Behind the 60 mm round drive board of a robot joint goes a part that protects it and carries the brake's solenoid; the datum is the board's rear face, with angles about the joint's axis, clockwise as seen from behind. It must go on after soldering, over a socket of 13 x 9 mm, 5.7 mm high, at radius 17 mm and 55 degrees with its long side tangential, which stays open for a plug. The solenoid, 13 mm across, lies at radius 20.5 mm and 125 degrees, 0.3 mm off the board; its mounting face is 4.9 mm behind its front, with two M2 threads 9 mm to each side and 3 mm inward. Leads leave the board at radius 17.5 mm and 180 degrees, need a rubber bush for a 7.5 mm hole, and return along the axis into a 12 mm tube. Three M2 screws at radius 28.15 mm (85, 205, 325 degrees) hold it, and 400 are made a year.

The solenoid sets the depth: 0.3 + 4.9 = 5.2 mm from board to outer face. The cover is a shallow cup turned from 6061, with a 1.2 mm floor, 4 mm of room over the board's parts and a 3.7 mm rim for the three screws.

The solenoid passes through a 13.1 mm bore that also cuts 0.75 mm into the rim. This bore centres it, and two 2.4 mm holes in the floor take its screws from inside. So solenoid and cover go on together.

The window for the socket is milled to 13.8 x 9.8 mm, 0.4 mm clear all round. The socket stands 0.5 mm out of it, where the plug can reach. A 7.5 mm hole seats the rubber bush, which keeps any pull off the solder. The 14 mm hole in the middle lets the leads turn into the tube. The cover is anodised black.

The part in build123d (millimetres):

```python
"""Large cover. It goes on when all is soldered: its window passes over the socket, and it centres and carries the brake's solenoid.
z = 0 is the joint's turning seam, and the rear is toward -z: the board's rear face lies at z = -61, and the cover's outer face at z = -66.2."""

import math
from types import SimpleNamespace as Sizes
from build123d import *

CLEAR = {2: 2.4, 2.5: 2.9, 3: 3.4, 4: 4.5, 5: 5.5, 6: 6.6, 12: 13}
EDGE = 0.3
BEARING_WIDTH = 4
BOARD = 1.6
SPACER = 3.7
SOLENOID = Sizes(d=13, length=12, pole=2.7, plunger=(6, 7), rod=1.5, stroke=1.5, ohms=24, off_board=0.3, flange=2, ears=(-3, 9))
STAR = Sizes(t=1.5, teeth=4, tooth=2.6, flank=20, clear=0.5)    # brake disc; its teeth pass the solenoid's rod, and their flanks meet the pin's head
CLUTCH = Sizes(plate=0.8, face=3.5, spring=1.8, clip=1.2, groove=1.3, groove_d={20: 19, 25: 23.9})    # circlips and grooves to DIN 471
ENCODER = Sizes(hub=1.9, face=2, track=3, gap=0.5, head=1, plate=1.3, spigot=1, room=2.5)
REAR_WALL, CUP_WALL, COVER_DEPTH, COVER_FLOOR, COVER_WINDOW = 5.5, 3.7, 4, 1.2, 7.5
COVER_CLOCK = 85
LEAD_HOLE = 4
BRAKE_ANGLE = 125                               # degrees round the axis to the brake's pin
JOINT_SOCKET = Sizes(height=5.7, nose=4.2, wall=0.8, corner=1.8, clear=0.4)    # it stands on the drive board, and the cover's window passes over it


def module(**sizes):
    """A module's sizes, with the stations along its axis that follow from them."""
    m = Sizes(**sizes)
    m.wall = (m.shell - m.rim) / 2 + 1                          # cast wall of the shells round it
    m.band_z, m.pin_z = m.lip + m.band / 2, m.lip + m.margin    # the radial screws lie under the band
    m.clock = 90 / m.screws                                     # of the first axial screw, between two radial ones
    m.dowel_angle = 3 * m.clock                                 # midway between two axial screws
    m.foot = m.screw + 1                                        # thickness under the housing's screws; brim is that of the output flange
    m.engaged = m.link_length - m.web                           # of link screws and dowels in the output flange
    m.dowel_depth = m.link_length - m.brim - EDGE               # of the dowel in the circular spline; its tip just passes the flange's brim
    m.top, m.nose = m.ring + m.flange, m.ring - 3.8             # face of the output flange; front end of the motor shaft
    m.bearing_z = -m.ring - 2.2                                 # front face of the motor shaft's front bearing
    m.wall_z = m.bearing_z - BEARING_WIDTH
    m.rotor_z, m.rotor = m.wall_z - 2.5, m.stack - 4
    m.rear_z = m.rotor_z - m.rotor - SPACER                     # front face of the rear housing and of its bearing
    m.cup_z = m.rear_z - REAR_WALL
    m.disc_z = m.rear_z - BEARING_WIDTH - SPACER
    m.clip_z = m.disc_z - STAR.t - CLUTCH.plate
    m.tail = (m.clip_z - CLUTCH.groove if m.brake else m.cup_z - 0.6) - ENCODER.hub
    m.stem_end, m.track_z = m.tail - 3, m.tail - ENCODER.face   # the faces of both encoder rings lie in one plane
    m.reader_z = m.track_z - ENCODER.gap - ENCODER.head         # front of the encoder reader's plate
    m.rim_z, m.board_z = m.reader_z - ENCODER.spigot, m.reader_z - ENCODER.plate - ENCODER.room
    m.end = m.board_z - BOARD - COVER_DEPTH - COVER_FLOOR
    m.tracks = (m.stem / 2 + 3, m.rear / 2 + 4.5)               # middle of the output's and of the motor's track
    m.way_x = (-(m.ways[1] + 0.8) / 2, (m.ways[0] + 0.8) / 2)   # the flange's bores for power and bus leave a web of 0.8
    m.cup = m.case / 2 - CUP_WALL
    m.lead_r = m.cup - LEAD_HOLE / 2 - 0.1
    m.cover_r = (m.case - CUP_WALL) / 2
    m.seat = (m.ring + m.foot + m.screw + 1, m.ring + m.brim + m.screw + 0.8)    # depth of the shell's bore on the fixed and on the turning side
    return m


LARGE = module(name="Large", shell=81, rim=74, lip=3, band=7.4, margin=4.3, pin=2.5, pin_length=8, ring=10.5, ratio=100, wave=50, pilot=55, oring=58,
               flange=7.5, brim=2.7, boss=58, dowel=4, link_screw=4, link_length=10, link_circle=46, link_screws=6, web=5, screw=3, screws=6, length=8, circle=67.2,
               case=60, stator=56, air=42, stack=20, front=30, rear=25, stem=12, brake=20.5, slip=(1, 175), torque=(60, 120), motor=0.8, amps=12, through=30,
               bore=9, ways=(5, 2.5), core=2.2, inlet=17, inlet_angle=55, onward=17, plug=(13, 9, 6), phase=(1.5, 24, 26.5))


def chamfered(points):
    """A polygon's corners; one with a third number is cut off by that much."""
    out = []
    for before, p, after in zip([points[-1], *points], points, [*points[1:], points[0]]):
        for q in (before, after) if len(p) > 2 else (None,):
            t = p[2] / math.dist(p[:2], q[:2]) if q else 0
            out.append((p[0] + t * (q[0] - p[0]), p[1] + t * (q[1] - p[1])) if q else p)
    return out


def section(points):
    """The sketch through (r, z) or (x, z) points."""
    return Face(Wire.make_polygon([(r, 0, z) for r, z in chamfered(points)]))


def polar(r, degrees, z=0.0):
    return (r * math.cos(math.radians(degrees)), r * math.sin(math.radians(degrees)), z)


def spaced(count, first=0.0):
    return [first + 360 * k / count for k in range(count)]


def facing(at, way):
    """A place whose z looks along way."""
    return Location(Plane(at, z_dir=way))


def bolt_circle(d, count, z, way=1, first=0.0):
    return [facing(polar(d / 2, a, z), (0, 0, way)) for a in spaced(count, first)]


def drilled(places, d, depth, sink=0.0, ream=False):
    """Holes, each from its place along that place's -z; depth is that of the full diameter, and a reamed one is drilled 1 deeper."""
    return [Sizes(place=p, d=d, depth=depth, tap=0, thread=0, sink=sink, ream=ream) for p in places]


def cutters(holes):
    """What the drills, taps and countersinks take away."""
    solids = []
    for h in holes:
        mouth = [(h.tap / 2, 0.3), (h.tap / 2, -h.thread)] if h.tap else [(h.sink / 2 + 1, 1), (h.d / 2, (h.d - h.sink) / 2)] if h.sink else [(h.d / 2, 0.3)]
        floor = [(h.d / 2, -h.thread)] * (0 < h.thread < h.depth) + [(h.d / 2, -h.depth - h.ream), (0, -h.depth - h.ream - 0.3 * h.d)]
        solids.append(h.place * Solid.revolve(section([(0, mouth[0][1]), *mouth, *floor]), 360, Axis.Z))
    return solids


def take(solids):
    """Cuts them from the piece that is being built."""
    add(solids, clean=False, mode=Mode.SUBTRACT)


def above(points, z):
    return [Pos(x, y, z) for x, y, *_ in points]


UP = (Align.CENTER, Align.CENTER, Align.MIN)


def cover_screws(m, z):
    return bolt_circle(2 * m.cover_r, 3, z, -1, first=COVER_CLOCK)


def brake_places(m, z):
    """The brake's axis, if the module has one; x points outward."""
    return [Rot(0, 0, BRAKE_ANGLE) * Pos(m.brake, 0, z)] * bool(m.brake)


def cover_profile(m):
    rim, cup, hole = m.board_z - BOARD, m.cup, m.stem / 2 + 1
    return [(cup, rim), (m.case / 2, rim), (m.case / 2, m.end, EDGE), (hole, m.end, EDGE), (hole, m.end + COVER_FLOOR, EDGE), (cup, m.end + COVER_FLOOR)]


def lead_places(m, z):
    """Where the socket's tails, and where the leads to the next joint, stand on the board."""
    return Rot(0, 0, m.inlet_angle - 180) * Pos(0.5 - m.inlet, 0, z), Pos(-m.onward - 0.5, 0, z)


def solenoid_screws(z):
    return above([(SOLENOID.ears[0], side * SOLENOID.ears[1]) for side in (-1, 1)], z)


def cover_holes(m):
    """Its screws, those of the solenoid, and the seat of the bush that grips the onward leads."""
    return (drilled(cover_screws(m, m.end), 2.2, COVER_DEPTH + COVER_FLOOR) + drilled([lead_places(m, m.end)[1] * Rot(180, 0, 0)], COVER_WINDOW, COVER_FLOOR)
            + drilled([at * p * Rot(180, 0, 0) for at in brake_places(m, m.end) for p in solenoid_screws(0)], CLEAR[2], COVER_FLOOR))


def socket_sketch(m, clear=0.0):
    with BuildSketch() as outline:
        RectangleRounded(m.plug[0] + 2 * clear, m.plug[1] + 2 * clear, JOINT_SOCKET.corner + clear)
    return outline.sketch


def looking_back(r, angle, z):
    """The mouth of a socket: its plug comes from +z, the module's rear, and the leads leave along +x, clockwise round the axis."""
    return Location(Plane(polar(r, angle, z), x_dir=polar(1, angle - 90), z_dir=(0, 0, -1)))


def socket_place(m):
    return looking_back(m.inlet, m.inlet_angle, m.board_z - BOARD - JOINT_SOCKET.height)


m = LARGE

window = socket_sketch(m, JOINT_SOCKET.clear)
with BuildPart() as cover:
    revolve(section(cover_profile(m)), Axis.Z)
    extrude(socket_place(m) * window, -JOINT_SOCKET.height, mode=Mode.SUBTRACT)
    for at in brake_places(m, m.end):
        with Locations(at):
            Cylinder(SOLENOID.d / 2 + 0.05, COVER_DEPTH + COVER_FLOOR, align=UP, mode=Mode.SUBTRACT)
    take(cutters(cover_holes(m)))

result = cover.part
```
